We need the plate that joins a robot arm to its table. Take the arm's first axis on the plate's top face as datum, x forward, y left.

The arm's foot covers x -166 to 108 and y ±106. Four M8 screws come down through it at x 85 and -150, y ±95, and reach 12.4 mm below the top face. Two 8 x 20 mm dowel pins at (62, 95) and (-126, -95) locate the foot and must stand 8 mm proud.

The table has M8 threads at x 137 and -153, y ±135. Those screw heads, 13 mm across and 8 high, may not stand above the top face.

When the arm hits a stop, the foot sees 890 N m of tipping or 320 N m of twist. The plate is handled often, and drinks get spilled on it. Yearly need: 1,500.

The foot and the table screws outside it set the outline: 320 x 300 mm, which leaves 15 mm from each table hole to the edges.

Tipping sideways pulls about 890 / 0.201 = 4.4 kN at one pair of foot screws, 40 mm inside the table screws. Across the plate that bends it with 177 N m. At 16 mm thick, less two screw holes and a dowel hole, the section modulus is 296 x 16² / 6 = 12,630 mm³, so the stress is about 14 MPa. 6061-T6 carries that easily.

M8 threads go right through, so the screws hold over 12.4 mm. Counterbores 15 mm wide and 9 deep sink the table screws' heads by 1 mm and leave 7 mm under them. The dowel holes are blind: reamed 12 mm deep, with 1 mm of 7.8 mm drill hole below. That 0.1 mm ledge won't stop a pin with a chamfered end, and one driven to the bottom would show only 7 mm. So the 20 mm pins are pressed in with a tool recessed 8 mm, which stops on the plate and leaves 8 mm showing.

Sawn tooling plate is already flat, so it needs only holes and a 1 mm chamfer for people's hands. The chamfer goes along every edge: with the top ones alone, the bottom edges, where fingers lift 4 kg, and the four upright corners would stay sharp. Anodising would protect it from spills.

The model, in OpenSCAD:

```openscad
// Mounting plate.

$fn = 96;
eps = 0.01;

CLEAR = 9;  // M8 clearance
PLATE_X = [-168, 152];
PLATE_WIDTH = 300;
PLATE_T = 16;
PLATE_HOLE_INSET = 15;
PLATE_CHAMFER = 1;
FOOT_BOLTS = [for (x = [85, -150], y = [95, -95]) [x, y]];
FOOT_BOLT_D = 8;
FOOT_DOWELS = [[62, 95], [-126, -95]];
FOOT_DOWEL_D = 8;
FOOT_DOWEL_DEPTH = 9;
DOWEL_LENGTH = 20;

PLATE_BOLTS = [
    for (x = [PLATE_X[0] + PLATE_HOLE_INSET, PLATE_X[1] - PLATE_HOLE_INSET], side = [1, -1])
        [x, side * (PLATE_WIDTH / 2 - PLATE_HOLE_INSET)]
];
PLATE_COUNTERBORE = [15, 9];  // diameter, depth
PLATE_DOWEL_DEPTH = DOWEL_LENGTH - FOOT_DOWEL_DEPTH + 1;

// Centred block with all twelve edges chamfered
module chamfered_block(size, c) {
    hull() {
        cube(size - [0, 2 * c, 2 * c], center = true);
        cube(size - [2 * c, 0, 2 * c], center = true);
        cube(size - [2 * c, 2 * c, 0], center = true);
    }
}

// Holes down from the top face, z = 0
module drill(spots, d, depth) {
    for (p = spots)
        translate([p[0], p[1], -depth])
            cylinder(d = d, h = depth + eps);
}

// Blind, reamed hole with the pilot drill's end below it
module dowel_holes(spots, d, depth) {
    drill(spots, d, depth);
    drill(spots, d - 0.2, depth + 1);
}

difference() {
    translate([(PLATE_X[0] + PLATE_X[1]) / 2, 0, -PLATE_T / 2])
        chamfered_block([PLATE_X[1] - PLATE_X[0], PLATE_WIDTH, PLATE_T], PLATE_CHAMFER);

    drill(PLATE_BOLTS, PLATE_COUNTERBORE[0], PLATE_COUNTERBORE[1]);
    drill(PLATE_BOLTS, CLEAR, PLATE_T + eps);
    drill(FOOT_BOLTS, FOOT_BOLT_D, PLATE_T + eps);
    dowel_holes(FOOT_DOWELS, FOOT_DOWEL_D, PLATE_DOWEL_DEPTH);
}
```
